Design the soft cover for the finger loop of office scissors that some people use for an hour at a time. It goes on a hard polypropylene ring centred on z = 0, about 10 mm high in its arms and 4.5 mm at its far end, with an opening of roughly 60 x 29 mm. With the scissors' pivot as origin and x toward the tips, the cover ends against a shank between x = -38 and -49, where that is 10.4 to 11.6 mm thick, and should lie flush with it. It also leaves bare two patches of the ring's outer edge, at x = -88 to -69 and -62 to -54.

Three fingers, about 50 mm side by side, press toward -y round (-77, 7) with up to 100 N. They must not slip, and the cover must not peel or creep round the ring. 500,000 are needed each year.

A thermoplastic elastomer of 45 Shore A cushions the fingers and bonds to polypropylene, so it is moulded straight over the ring. Except at the two patches and along the shank it also closes all round the ring, so it cannot come off even where the bond is poor. At the patches and the shank, only the bond keeps its edges from lifting.

The rubber is 2.3 mm thick at the middle of the pressing wall. It thins to 0.8 mm 22 mm away, because the ring needs the width there; the outer fingers get less cushion. The faces carry 1 mm over the arms, which brings the loop flush with the shank.

Against slipping, twelve ribs stand 0.9 mm proud of the pressing wall. At 4.5 mm pitch they span 49.5 mm, the width of the three fingers. They lean 18 degrees and arch over the wall from face to face, so a mould that parts at z = 0 needs no slides. As they cross the wall aslant, one flank undercuts by a few tenths of a millimetre, which rubber this soft springs past. The finished opening is 58 mm long.

The part in CadQuery (millimetres):

```python
"""Finger grip."""

import math
import cadquery as cq

LOOP_T, LOOP_X, NOSE_T, NOSE_X = 12, -51, 7.5, -15  # two thicknesses, and where they hold
KNEE = 0.2  # the share of the shank's slope that is rounded off
DRAFT = 3
LEAN = math.tan(math.radians(DRAFT))
EDGE_ROLL = 3  # width of the rounded outer edge
SKIN, CROWN, PAD = 0.8, 1, 2.3  # rubber on the hard ring's walls, on its faces, and where the hand presses
RING_END_T, RING_END = 4.5, (-3, 14)  # the ring thins between these distances from the opening's end
RIBS, RIB_FIRST, RIB_PITCH, RIB_LEAN = 12, (-48, 12.5), 4.5, 18
RIB_R, RIB_PATH = 0.9, [(1.1, 0.58), (3, 0.8), (5.2, 0.72)]  # distance from the opening, and share of the crown's height
FINGER_BACK = [(-13, 13.5), (-24, 17), (-35, 21.8)]  # the shank's outer edge
OUTLINE = [(-72, -1.5), (-60, 0.8), (-50, 2.8), (-42, 2), (-33, 1), (-24, 2.4), (-15, 2), (-7, 3), (-6, 9), *FINGER_BACK,
           (-44.5, 27.5), (-53.5, 32.7), (-62.5, 36.5), (-76, 38.5), (-88.5, 35.5), (-97, 32), (-105, 28.5), (-112, 22),
           (-115.7, 13.5), (-111, 5.7), (-103, 0.5), (-95, -3.2), (-87, -4.6)]
OPENING = [(-64, 8.4), (-55, 9.6), (-48.3, 11.7), (-45.7, 16), (-50, 22.7), (-62, 28.3), (-76, 31.4), (-90, 27.6),
           (-100, 24), (-103.4, 16.5), (-100, 8), (-90.5, 3.6), (-80, 6), (-72, 7.8)]
FLARE = 5.5
SHANK = [[(-44, 31), (-43.4, 26.5), (-40.5, 22), (-38.2, 15.5), (-41, 8), (-46, 5), (-48, 3), (-49, 0)], [(0, -10), (0, 35)]]
PATCHES = [[[(-90, 38.5), (-88.5, 35.5), (-86, 34.4), (-81, 34.6), (-74, 35.2), (-69, 38), (-67, 41)]],
           [[(-57, 38.5), (-62.5, 36.5), (-66, 33.7), (-63, 32), (-56, 31.3), (-53.5, 32.7), (-51, 36)]]]
PADS = [((-77, 7), 22), ((-69, 30), 16)]
UP = cq.Vector(0, 0, 1)


def zone(borders):
    """What lies left of the borders, right through a handle; its walls are drafted from the parting."""
    def level(z):
        lines = []
        for border in borders:
            # a spline's parameter is the length of the chords up to each point
            chords = [sum(math.dist(a, b) for a, b in zip(border[:k], border[1:])) for k in range(len(border))]
            line = cq.Edge.makeSpline([cq.Vector(*p) for p in border], parameters=chords)
            left = [UP.cross(line.tangentAt(u, mode="parameter")) for u in chords]
            lines.append(cq.Edge.makeSpline([cq.Vector(*p, z) + way * (LEAN * abs(z)) for p, way in zip(border, left)]))
        links = [cq.Edge.makeLine(a.positionAt(1), b.positionAt(0)) for a, b in zip(lines, lines[1:] + lines[:1])]
        return cq.Wire.assembleEdges([edge for pair in zip(lines, links) for edge in pair])
    return cq.Solid.makeLoft([level(z) for z in (-LOOP_T, 0, LOOP_T)], True)


def closed(points):
    """A smooth closed curve through points."""
    way = (cq.Vector(*points[1]) - cq.Vector(*points[-1])).normalized()
    return cq.Edge.makeSpline([cq.Vector(*p) for p in points + points[:1]], tangents=[way, way], scale=False)


def nearest(curve, point):
    """The spot on a closed curve that lies nearest to a point."""
    end = curve.paramAt(1)

    def spot(u):
        return curve.positionAt(u % end, mode="parameter")

    def gap(u):
        return (spot(u) - point).Length

    step = end / 400
    best = min((k * step for k in range(400)), key=gap)
    while step > 1e-7:
        step /= 2
        best = min((best - step, best, best + step), key=gap)
    return spot(best)


def bspline(poles):
    """The even cubic B-spline of eight poles, drawn through its knots."""
    a, b, c, d, e, f, g, h = poles
    knots = [a, b * (1 / 4) + c * (7 / 12) + d * (1 / 6), (c + d * 4 + e) * (1 / 6),
             (d + e * 4 + f) * (1 / 6), e * (1 / 6) + f * (7 / 12) + g * (1 / 4), h]
    return cq.Edge.makeSpline(knots, tangents=[(b - a) * 3, (h - g) * 3],
                              parameters=[0.0, 1.0, 2.0, 3.0, 4.0, 5.0], scale=False)


def blend(x, start, end):
    """Rises smoothly from 0 at start to 1 at end."""
    return math.sin(math.pi / 2 * min(max((x - start) / (end - start), 0), 1)) ** 2


def thickness(x):
    """The shanks swell evenly from their noses, and round off into the loops."""
    share = min((x - NOSE_X) / (LOOP_X - NOSE_X), 1 + KNEE)
    return NOSE_T + (LOOP_T - NOSE_T) * (share - max(share - 1 + KNEE, 0) ** 2 / (4 * KNEE))


def ring_thickness(x):
    """The hard ring is high in the arms, which carry the squeeze, and thin at the loop's wide end."""
    return RING_END_T + (thickness(x) - 2 * CROWN - RING_END_T) * blend(x - min(OPENING)[0], *RING_END)


def arch(outer, inward, inner, ring):
    """Half a handle's section: a lead-in below the parting, the rounded outer edge, the crown, and the flare down to the opening."""
    outward, width = (outer - inner).normalized(), (outer - inner).Length
    roll = EDGE_ROLL * math.tanh(0.45 * width / EDGE_ROLL)  # both are less where the loop is narrow
    flare = FLARE * math.tanh(0.55 * width / FLARE)
    if ring:
        pad = PAD - (PAD - SKIN) * min(blend((inner - cq.Vector(*at)).Length, reach / 3, reach) for at, reach in PADS)
        outer, inner, roll, flare = outer + inward * SKIN, inner + outward * pad, roll - SKIN, flare - pad
    poles = []
    for p, rise in [(outer, 0), (outer + inward * (LEAN * 2), 0.5), (outer + inward * (roll / 3), 0.9), (outer + inward * roll, 1),
                    (inner + outward * flare, 1), (inner + outward * (flare / 3), 0.8), (inner + outward * (LEAN * 2), 0.45), (inner, 0)]:
        poles.append(p + UP * (rise * (ring_thickness(p.x) if ring else thickness(p.x)) / 2))
    return cq.Wire.assembleEdges([cq.Edge.makeLine(outer - UP, outer), bspline(poles)])


def loop(ring=False, count=100):
    """A handle's crowned body, lofted round its opening; with ring, the hard ring that lies under the rubber."""
    rim, opening, arches = closed(OUTLINE), closed(OPENING), []
    for k in range(count):
        before, spot, after = (rim.positionAt((k + step) / count % 1) for step in (-2, 0, 2))
        inner = nearest(opening, (before + spot + after) * (1 / 3))
        arches.append(arch(spot, UP.cross((after - before).normalized()), inner, ring))
    top = max(cq.Solid.makeLoft(arches + arches[:1]).Faces(), key=lambda face: face.Center().z)
    return cq.Solid.makeSolid(cq.Shell.makeShell([top, top.mirror("XY")]))


def rib(k):
    """One of the beads that arch over the inner wall of the finger opening, evenly spaced and all leaning alike."""
    lean = math.radians(RIB_LEAN)
    across = cq.Vector(math.cos(lean), -math.sin(lean), 0)
    way = UP.cross(across)
    start = cq.Vector(*RIB_FIRST) - across * (RIB_PITCH * k)
    line = cq.Edge.makeLine(start - way * 150, start + way * 150)
    opening = cq.Face.makeFromWires(cq.Wire.assembleEdges([closed(OPENING)]))
    root = min((v.Center() for v in line.intersect(opening).Vertices()), key=way.dot)
    crown = UP * (thickness(root.x) / 2)
    upper, lower = ([root - way * back + crown * (rise * side) for back, rise in RIB_PATH] for side in (1, -1))
    path = cq.Edge.makeSpline([*upper[::-1], root, *lower])
    plane = cq.Plane(origin=path.positionAt(0), xDir=across, normal=path.tangentAt(0))
    return cq.Solid.sweep(cq.Workplane(plane).circle(RIB_R).val(), [], path)


soft = loop().fuse(*map(rib, range(RIBS))).clean()
soft = soft.cut(*[zone(borders) for borders in (SHANK, *PATCHES)]).clean()
soft = soft.cut(loop(ring=True)).clean()

result = cq.Workplane(obj=soft)
```
